This part hangs under a payload's 5 mm carrying plate and drops by hand over a fixed dovetail on a drone's nose. The dovetail stands upright on the nose's face, 30 mm high, 10 mm deep and 32 mm wide at the face, with flanks that spread at 60 degrees and 2.5 mm outer corners; its top is level with the plate's underside, and a thumb screw clamps the plate down on it. The plate has 3.4 mm holes 22.5 mm to each side of the middle and 3.7 mm ahead of the face, and there is room for 28 mm to each side. The payload loads the joint with 50 N, 127 mm ahead of the face. Used outdoors with gritty hands; 120 a year.

The payload tips forward with 50 N x 127 mm = 6.4 N m. The slide must grip over a good height, so it reaches 24 mm down the dovetail and bears as a couple near its top and bottom.

It is a C-shaped block, 54 mm wide. Its inner shape is the dovetail's own, opened by 0.15 mm all round: loose enough to drop on by hand, close enough not to rattle once it is clamped. A front wall of 3.35 mm joins the sides. The back stays 0.3 mm off the nose, so the flanks do the locating. The lower mouth has a 1 mm chamfer to find the dovetail.

Two M3 threads, 9 mm deep, take the plate's screws. If the thumb screw carried nothing, the plate would tip over the slide's front edge, 9.8 mm ahead of them, and each would see about 290 N (50 N x 113.5 mm / 9.8 mm / 2), which aluminium threads of this depth hold. I mill it from 6061-T6 bar and anodise it against wear.

The part in OpenSCAD (millimetres):

```openscad
// Payload slide.
// Screwed under the carrying plate, it drops over the dovetail. z = 0 is the
// plate's underside, y = 0 the nose's face, and ahead is -y.

$fn = 96;

SLIDE_PLAY = 0.3;
SHOE_T = 10;
SHOE_HALF = 16;
SHOE_ANGLE = 60;
SHOE_LEAD = 1;
SHOE_R = 2.5;
// the dovetail's other half, under the carrying plate
SLIDE_HALF = 27;
SLIDE_WALL = 3.5;
SLIDE_L = 24;
SLIDE_FIT = 0.15;
SLIDE_R = 3;
SLIDE_SCREWS = [for (side = [1, -1]) [side * 22.5, -3.7]];
SCREW = 3;
PITCH = 0.5;
eps = 0.01;

// A hole down from z = 0.
module hole(diameter, depth) {
    translate([0, 0, -depth])
        cylinder(d = diameter, h = depth + eps);
}

// A blind thread, with the tap drill running on past it.
module tapped_hole(size, pitch, depth) {
    hole(size, depth);
    hole(size - pitch, depth + 4 * pitch);
}

// The dovetail in plan, its flanks running on past the nose's face.
module shoe_section(grow = 0) {
    past = 5;
    wide = SHOE_HALF + SHOE_T / tan(SHOE_ANGLE);
    narrow = SHOE_HALF - past / tan(SHOE_ANGLE);
    offset(r = SHOE_R + grow)
        offset(delta = -SHOE_R)
            polygon([[-wide, -SHOE_T], [wide, -SHOE_T], [narrow, past], [-narrow, past]]);
}

module slide_section() {
    hull() {
        for (side = [1, -1])
            translate([side * (SLIDE_HALF - SLIDE_R), -SHOE_T - SLIDE_WALL + SLIDE_R])
                circle(SLIDE_R);
        translate([-SLIDE_HALF, -SLIDE_PLAY - 1])
            square([2 * SLIDE_HALF, 1]);
    }
}

// The lead-in at the slot's lower end.
module mouth() {
    hull() {
        translate([0, 0, -SLIDE_L - eps])
            linear_extrude(eps)
                shoe_section(SLIDE_FIT + SHOE_LEAD);
        translate([0, 0, -SLIDE_L + SHOE_LEAD])
            linear_extrude(eps)
                shoe_section(SLIDE_FIT);
    }
}

module payload_slide() {
    difference() {
        translate([0, 0, -SLIDE_L])
            linear_extrude(SLIDE_L)
                slide_section();
        translate([0, 0, -SLIDE_L - eps])
            linear_extrude(SLIDE_L + 2 * eps)
                shoe_section(SLIDE_FIT);
        mouth();
        for (place = SLIDE_SCREWS)
            translate(place)
                tapped_hole(SCREW, PITCH, 9);
    }
}

payload_slide();
```
